A dealer tightens the robot's rubber track by turning an M8 screw, which pushes a sliding block forwards. Design the abutment that this screw threads through.

Datum is the screw's axis, which runs level and parallel to an upright 6 mm steel plate. The plate's face is 13 mm to one side of the axis, and its top edge is 12.5 mm above; don't rise past that edge, as other parts slide over it. The block's rear face works 24 mm ahead of the abutment and may come back by 20. A jam nut, 13 mm across flats, locks the screw from behind.

The track's springs push back along the screw with 770 N. Mud and water, 600 a year.

The screw's push tries to bend the lug off the plate, so I look at its foot first. A lug 8 mm thick and 24 mm wide there sees 770 N × 13 mm = 10 N·m. Over a section of 24 × 8² / 6 = 256 mm³ that is 39 MPa, comfortable for S235.

The 8 mm thickness also gives the M8 thread one full diameter of engagement. The width puts the upper edge 12 mm above the axis, 0.5 below the plate's own edge.

It is a small flat piece, laser-cut from plate and welded on by its straight edge. The two free corners have an 8 mm radius. The thread is cut only after welding, so that heat can't distort it and it lies true to the plate.

CAD program (build123d, mm):

```python
"""Jack lug, drawn lying flat: z runs along the screw's axis, y is the upright on the robot, and the plate's face is at x = -13."""

from build123d import *

CARRIER_T = 6
JACK_Y = 16
JACK_LUG_T = 8
JACK_LUG_SIZE = 24


def rounded(corners):
    """A face from corners (x, y) or (x, y, radius)."""
    with BuildSketch(mode=Mode.PRIVATE) as face:
        with BuildLine():
            Polyline(*[c[:2] for c in corners], close=True)
        make_face()
        for corner in corners:
            if corner[2:] and corner[2]:
                fillet(face.vertices().sort_by_distance((*corner[:2], 0))[0], corner[2])
    return face.sketch


half, foot = JACK_LUG_SIZE / 2, CARRIER_T / 2 - JACK_Y
with BuildPart() as lug:
    with BuildSketch():
        add(rounded([(foot, -half), (10, -half, 8), (10, half, 8), (foot, half)]))
        Circle(4, mode=Mode.SUBTRACT)  # M8
    extrude(amount=JACK_LUG_T)

result = lug.part
```
